This is the hinged end of a link that carries 3,600 N, push and pull, from an actuator to a machine frame. Everything is measured from its pin, 12 mm across. The fork around it is 20 mm wide at the pin, opens to 30 mm between the arms, and has its back 23 mm away. Two lined bushes go in from the sides, 14 mm outside and 9 long, including a flange 20 mm across and 1 thick. A steel rod joins on for good, with a 13.9 mm spigot 14 long and a 27 mm collar whose back lies 40 mm from the pin. The link must swing at least 90 degrees each way. We need 300 a year.

The joint to the rod is permanent and both pieces are steel, so I weld it and choose S235. Neck and socket are turned on 35 mm round bar; then the flat eye is milled and reamed.

The eye is 17.6 mm thick: the 20 mm fork less two flanges and 0.4 mm of side play. At 28 mm high it clears the fork's back by 9 mm and leaves 7 mm around the bushes, or 3,600 / 246 mm² = 15 MPa. The 26 mm neck passes between the arms with 2 mm a side.

Over its last 5 mm the neck tapers to 21 mm, which makes room for a weld behind the collar. The socket is 15 mm deep for a 14 mm spigot, so the collar seats on the end face and push doesn't load the weld.

The model, in OpenSCAD:

```openscad
// Link eye. About its pin: z along the link, x along the pin.

$fn = 96;
eps = 0.01;

LEAD_IN = 0.5;
BOSS_GAP = 20;
EYE_BUSH_D = 14;
EYE_FLANGE_T = 1;
EYE_PLAY = 0.4;
EYE_H = 28;
EYE_T = BOSS_GAP - 2 * EYE_FLANGE_T - EYE_PLAY;
EYE_L = 28;
NECK_D = 26;
NECK_L = 12;
EYE_BAR = 35;
NECK_BLEND = 6;
NECK_END_D = 21;
NECK_TAPER = 5;  // the weld fills this taper, behind the rod's collar
SOCKET_D = 14;
SOCKET_L = 14;  // the rod's spigot in the eye

end = EYE_L + NECK_L;

// A hole down from z = 0, with a 45 degree lead-in of mouth.
module drill(d, depth, mouth = 0) {
    translate([0, 0, -depth])
        cylinder(d = d, h = depth + eps);
    if (mouth > 0)
        translate([0, 0, -mouth])
            cylinder(r1 = d / 2, r2 = d / 2 + mouth + eps, h = mouth + eps);
}

// The round form that the eye is cut from: the bar, a cone and the neck.
module eye_blank() {
    neck = EYE_L - 1;
    rotate_extrude()
        polygon([
            [0, -EYE_H],
            [EYE_BAR / 2, -EYE_H],
            [EYE_BAR / 2, neck - NECK_BLEND],
            [NECK_D / 2, neck],
            [NECK_D / 2, end - NECK_TAPER],
            [NECK_END_D / 2, end],
            [0, end]
        ]);
}

// The flat eye, with room for the round neck above it.
module eye_form() {
    rotate([90, 0, 90])
        linear_extrude(height = EYE_T, center = true) {
            circle(d = EYE_H);
            translate([-EYE_H / 2, 0])
                square([EYE_H, EYE_L + eps]);
        }
    translate([0, 0, EYE_L])
        cylinder(d = EYE_BAR + 1, h = NECK_L + 1);
}

difference() {
    intersection() {
        eye_form();
        eye_blank();
    }
    translate([0, 0, end])
        drill(SOCKET_D, SOCKET_L + 1);
    for (a = [0, 180])
        rotate([0, 0, a])
            translate([EYE_T / 2, 0, 0])
                rotate([0, 90, 0])
                    drill(EYE_BUSH_D, EYE_T / 2 + eps, LEAD_IN);
}
```
